On the end of a linear axis's carrier, a plate presses a sleeve inward to clamp the ball nut. It is also the face that meets the end buffer. Datum: the carrier's end face (x outward) and the screw's axis.
- Sleeve: 21.9 mm outside, 18 inside, standing out 2.7 mm. The plate must bear on it and not on the carrier.
- Four M3 threads at y = ±17, z = ±3.5; 6.8 kN together.
- A 16 mm screw turns through the middle.
- The buffer, 36 wide, is met at x = 12 with up to 10.5 kN; screw heads must not strike it.
- Room: y within ±21.5 from z = -6.5 to 7, ±20 below that, ±14 above z = 9; z from -18 to 15.
- Yearly need: 300.

The outline is a flat polygon with a few holes, so it is milled from 6061 flat bar.

The plate is 11.3 thick. With its struck face at x = 12 this leaves 0.7 mm to the carrier, so the clamp force always lands on the sleeve. A 22 mm seat, 2 deep, centres it on the sleeve, and the 18 mm bore clears the screw.

Outside a central land 27.6 wide, the face steps back 3.5 mm. An M3 head is 3 high, so it stays 0.5 behind the struck face. The clamp force bends the plate most across the bore, where about 12 mm of height is left: 3,400 N × 10.6 mm gives some 170 MPa, within the 240 of 6061-T6.

The sides reach ±20.5, enough to surround the screw holes. The top rises to a blunt peak that keeps about 1.2 mm of wall around the sleeve's seat and fits between the closing walls above.

The model, in build123d:

```python
"""Nut plate. The face that meets the buffer lies on x = 0, x runs inward to the carrier, and the screw's axis is at z = 49."""

from build123d import *

WIDTH = 60
AXIS_Z = 49
EDGE_BREAK = 0.3
CLEARANCE = {3: 3.4, 4: 4.5, 5: 5.5}  # ISO 273 medium
CARRIER_START, CARRIER_END = -72, 84
CARRIER_BORE = 18
NUT_PLATE_GAP, NUT_PLATE_STEP, NUT_PLATE_LAND, NUT_PLATE_R = 0.7, 3.5, 27.6, 2
NUT_PLATE_T = CARRIER_START + CARRIER_END - NUT_PLATE_GAP  # 12 from the carrier's end face to the struck face, less the gap
NUT_PLATE_OUTLINE = [(13, -17), (20.5, -5.5), (20.5, 5.5), (0, 13)]  # one half, about the screw's axis
NUT_SCREW_Y = 17
NUT_SCREW_PITCH = 7
SLEEVE_SEAT_D = 22
SLEEVE_SEAT_L = 2
SIDES = (-1, 1)
NUT_SCREW_SPOTS = [(s * NUT_SCREW_Y, AXIS_Z + t * NUT_SCREW_PITCH / 2) for s in SIDES for t in SIDES]
NUT_PLATE_CORNERS = NUT_PLATE_OUTLINE + [(-y, z) for y, z in NUT_PLATE_OUTLINE[-2::-1]]
FAR = (1, 0, 0)
BELOW = (Align.CENTER, Align.CENTER, Align.MAX)


def at(point, facing):
    """A place whose z axis points along facing."""
    return Plane(point, z_dir=facing).location


def on_end(x, facing, spots):
    """Places (y, z) on the cross face at x."""
    return [at((x, y, z), facing) for y, z in spots]


def bore(d, depth, lead_in=0):
    """A flat-bottomed hole down from each current location."""
    Cylinder(d / 2, depth, align=BELOW, mode=Mode.SUBTRACT)
    if lead_in:
        Cone(d / 2, d / 2 + lead_in, lead_in, align=BELOW, mode=Mode.SUBTRACT)


with BuildPart() as plate:
    with BuildSketch(Plane.YZ) as outline:
        with Locations((0, AXIS_Z)):
            Polygon(*NUT_PLATE_CORNERS, align=None)
        fillet(outline.vertices(), NUT_PLATE_R)
    extrude(amount=NUT_PLATE_T)
    with BuildSketch(Plane.YZ):  # steps that keep the screw heads behind that face
        with Locations(*[(s * (NUT_PLATE_LAND + WIDTH) / 2, AXIS_Z) for s in SIDES]):
            Rectangle(WIDTH, WIDTH)
    extrude(amount=NUT_PLATE_STEP, mode=Mode.SUBTRACT)
    with Locations(at((NUT_PLATE_T, 0, AXIS_Z), FAR)):
        bore(SLEEVE_SEAT_D, SLEEVE_SEAT_L, EDGE_BREAK)
        bore(CARRIER_BORE, NUT_PLATE_T)
    with Locations(*on_end(NUT_PLATE_T, FAR, NUT_SCREW_SPOTS)):
        bore(CLEARANCE[3], NUT_PLATE_T)

result = plate.part
```
